Five controls on a driverless truck's cabinet door need a dark background that sets them off from the yellow paint. The door's flat front is about 648 mm wide. Measured from its centreline and lower edge, the controls sit at a height of 81 mm, at 0, 85 and 160 mm to each side. Each has a 22 mm threaded stem and a nut behind the door that can grip up to 9 mm. The outer two are emergency stops with 40 mm heads; the middle one is a gauge, 96 x 40 mm. A display's frame begins at a height of 137 mm. The piece takes only the push of a hand, as the door lies behind it. 300 a year.

Painting two colours on one door means masking every door. A separate dark plate avoids that, and the controls themselves can clamp it: their nuts pull it against the door, so it needs no screws or glue.

I laser-cut it from 2 mm DC01 sheet. It lies flat on the door, which takes the push, so it only has to stay flat itself.

Five 22.5 mm holes match the controls. The outline is a band 640 mm wide and 36 high along the bottom. Above that it narrows to 390 mm at the top, with sloping sides. At the controls' height it still reaches about 220 mm to each side, 40 beyond the emergency stops' heads. The top edge ends 17 mm below the display's frame.

The edges are broken on the router, since fingers meet them, and the plate is powder coated dark.

Alone, that would put a dark background behind the two red emergency stops, where ISO 13850 asks for yellow. So I ask the emergency stops' designer to order a yellow disc with each, 60 mm across and 1 mm thick with a 22.5 mm hole, and to seat the stops 1 mm further out. The truck's model still lacks both. The disc goes between the stop's collar and the plate: 10 mm of yellow then shows all round the 40 mm head, and the nut grips 5 mm of its 9, with the door's 2 mm. The plate has room for the discs: its top edge, the nearest, lies 9 mm above them.

CAD program (CadQuery, mm):

```python
"""Console fascia, placed as on the truck: X points out of the door, whose front is at X = 540, Y runs across from its centreline, and Z up from the floor. The door's lower edge is at Z = 1553.7."""

import cadquery as cq

CLEAR = {3: 3.4, 4: 4.5, 5: 5.5, 6: 6.6, 8: 9, 10: 11, 12: 13.5, 16: 17.5, 20: 20.5, 22: 22.5}
CAB_T = 2
DOOR_X = (516, 540)
CONTROLS_Y, CONTROLS_Z = (-160, 160, -85, 85, 0), 1635  # two emergency stops, key switch, reset button, battery gauge
FASCIA = [(320, 1562, 4), (320, 1598, 4), (245, 1598, 15), (195, 1674, 20)]


def both_sides(corners):
    """Half an outline, completed by its mirror image."""
    return corners + [(-y, z, radius) for y, z, radius in reversed(corners)]


# the controls clamp it to the door
fascia = (
    cq.Workplane("YZ", origin=(DOOR_X[1], 0, 0))
    .polyline([(y, z) for y, z, _ in both_sides(FASCIA)])
    .close()
    .extrude(CAB_T)
)
for y, z, radius in both_sides(FASCIA):
    corner = cq.selectors.NearestToPointSelector((DOOR_X[1] + CAB_T / 2, y, z))
    fascia = fascia.edges("|X").edges(corner).fillet(radius)

fascia = (
    fascia.copyWorkplane(cq.Workplane("YZ", origin=(DOOR_X[1] + CAB_T, 0, 0)))
    .pushPoints([(y, CONTROLS_Z) for y in CONTROLS_Y])
    .hole(CLEAR[22])  # each emergency stop needs a yellow disc, 60 across, between its collar and the plate
)

result = fascia
```
